A sleeve 180 mm high joins two busbar trunking lengths; you have its rear half. Heights are from its middle, depths from the bars' plane.

Both casings are 146 × 54 mm, with rubber fins that seal against the sleeve in a gap of 1.9 to 3.2 mm (aim for 2.5). They enter 22 mm from each end, so the inside must be smooth there. The front half is 0.8 mm steel, 152.6 mm wide outside; its side edges end 5 mm behind the plane, and the halves are to be welded together.

The upper length's steel wall lies 26.4 mm behind the plane. Two M6 bolts at ±52 mm, 55 mm up, clamp the sleeve to it with 6 kN each, metal to metal. Tongues from both lengths, with backs also at 26.4 mm, cover 62 to 68 mm off centre, the lower ones up to +11 mm and the upper ones down to +16 mm. They must slide in freely, yet be guided within half a millimetre.

The casing and the tongues lie at different depths, so a flat wall can't serve both. The wall stands 2.5 mm off the casing for the fins, and pressed features reach in for the steel.

Two round dimples, 3.1 mm deep with 15 mm floors, meet the upper length's wall at 26.4 mm and take the bolts. Two upright skids, 106 mm long and 2.7 mm high, run behind the tongues of both lengths and leave 0.4 mm of play.

Three cross ribs, pressed 1.5 mm outward, stiffen the wall against the fins' push without touching anything inside.

Both side edges step outward by one thickness and lap the front half by 9.5 mm. That gives width for a seam weld and keeps the inside flush, but for a small groove at each step that a glued rubber wedge fills.

It is 0.8 mm galvanised steel, embossed, pierced, trimmed and bent in a progressive die.

The part in build123d (millimetres):

```python
"""Sleeve back."""

from build123d import *

WIDTH, DEPTH = 146, 54
SLEEVE_H = 180
SIDES = (-1, 1)
PLAY = 0.2
EMBOSS_ANGLE = 45  # flanks of dimples and ribs in sheet
CASING_T = 0.6
FACE_Y = DEPTH / 2
HEM_R = 1.5 * CASING_T
LAP, JOGGLE = 10, 2.5  # the front half's edge lies LAP / 2 behind the bars' plane; the step outward is JOGGLE long
BOLT_X, BOLT_BACK = 52, 55  # from the joint's middle
BOLT_HOLE = 6.6
SEAL_GAP = 2.5  # from casing to sleeve; the fins seal in any gap from 1.9 to 3.2
SLEEVE_T, SLEEVE_LAP_Y = 0.8, -4.5
SLEEVE_BACK_R = HEM_R + SEAL_GAP
SLEEVE_X, SLEEVE_Y = WIDTH / 2 + SEAL_GAP + SLEEVE_T, FACE_Y + SEAL_GAP + SLEEVE_T  # outside
DIMPLE_D, DIMPLE_H = 15, SEAL_GAP + CASING_T  # bare seats in the sleeve's back, which are bolted to the upper length's wall
CROSS_RIB_W, CROSS_RIB_H = 4, 1.5  # in the sleeve's back
CROSS_RIBS = ((-BOLT_BACK, 104), (0, 104), (BOLT_BACK, 72))  # z, length
SKID_X, SKID_Z, SKID_L, SKID_W, SKID_H = 65, -9, 106, 3, DIMPLE_H - 2 * PLAY  # the tongues bear on skids behind them


def front(level=0):
    """An upright plane, so far toward the front."""
    return Plane.XZ.offset(level)


def both_sides(points):
    """The right half of an outline, followed by its left half."""
    return [*points, *[(-x, y) for x, y in reversed(points)]]


def sheet_along(path, thickness, plane=Plane.XY):
    """The section of a sheet whose middle follows the path."""
    with BuildSketch(plane) as section:
        for side in (Side.LEFT, Side.RIGHT):
            with BuildLine():
                add(path.edges())
                offset(amount=thickness / 2, side=side)
            make_face()
    return section.sketch


def bent(points, thickness, radius, plane=Plane.XY):
    """The section of a sheet that is bent at each point, with that inside radius."""
    with BuildLine() as path:
        FilletPolyline(*points, radius=radius + thickness / 2)
    return sheet_along(path.line, thickness, plane)


x, y, seam = SLEEVE_X - SLEEVE_T / 2, SLEEVE_Y - SLEEVE_T / 2, (LAP + SLEEVE_T) / 2
with BuildPart() as sleeve:
    extrude(bent(both_sides([(x, LAP), (x, y)]), SLEEVE_T, SLEEVE_BACK_R), SLEEVE_H / 2, both=True)
    for s in SIDES:  # joggled over the front half, so that the inside is flush for the casings' fins
        lap = [(s * x, LAP), (s * x, seam + JOGGLE), (s * (x + SLEEVE_T), seam), (s * (x + SLEEVE_T), SLEEVE_LAP_Y)]
        extrude(bent(lap, SLEEVE_T, SLEEVE_T), SLEEVE_H / 2, both=True)
    for level, mode in ((SLEEVE_Y, Mode.ADD), (SLEEVE_Y - SLEEVE_T, Mode.SUBTRACT)):
        with BuildSketch(front(-level)):  # ribs that keep the wall flat on the casings' fins
            for z, length in CROSS_RIBS:
                with Locations((0, z)):
                    SlotOverall(length + 2 * CROSS_RIB_H, CROSS_RIB_W + 2 * CROSS_RIB_H)
        extrude(amount=-CROSS_RIB_H, taper=EMBOSS_ANGLE, mode=mode)
    for level, mode in ((SLEEVE_Y - SLEEVE_T, Mode.ADD), (SLEEVE_Y, Mode.SUBTRACT)):
        with BuildSketch(front(-level)):  # skids behind the tongues
            with Locations(*[(s * SKID_X, SKID_Z) for s in SIDES]):
                SlotOverall(SKID_L + 2 * SKID_H, SKID_W + 2 * SKID_H, 90)
        extrude(amount=SKID_H, taper=EMBOSS_ANGLE, mode=mode)
        with BuildSketch(front(-level)):  # dimples for the two bolts that tie the back to the upper length's wall
            with Locations(*[(s * BOLT_X, BOLT_BACK) for s in SIDES]):
                Circle(DIMPLE_D / 2 + DIMPLE_H)
        extrude(amount=DIMPLE_H, taper=EMBOSS_ANGLE, mode=mode)
    with BuildSketch(front()):
        with Locations(*[(s * BOLT_X, BOLT_BACK) for s in SIDES]):
            Circle(BOLT_HOLE / 2)
    extrude(amount=-DEPTH, mode=Mode.SUBTRACT)

result = sleeve.part
```
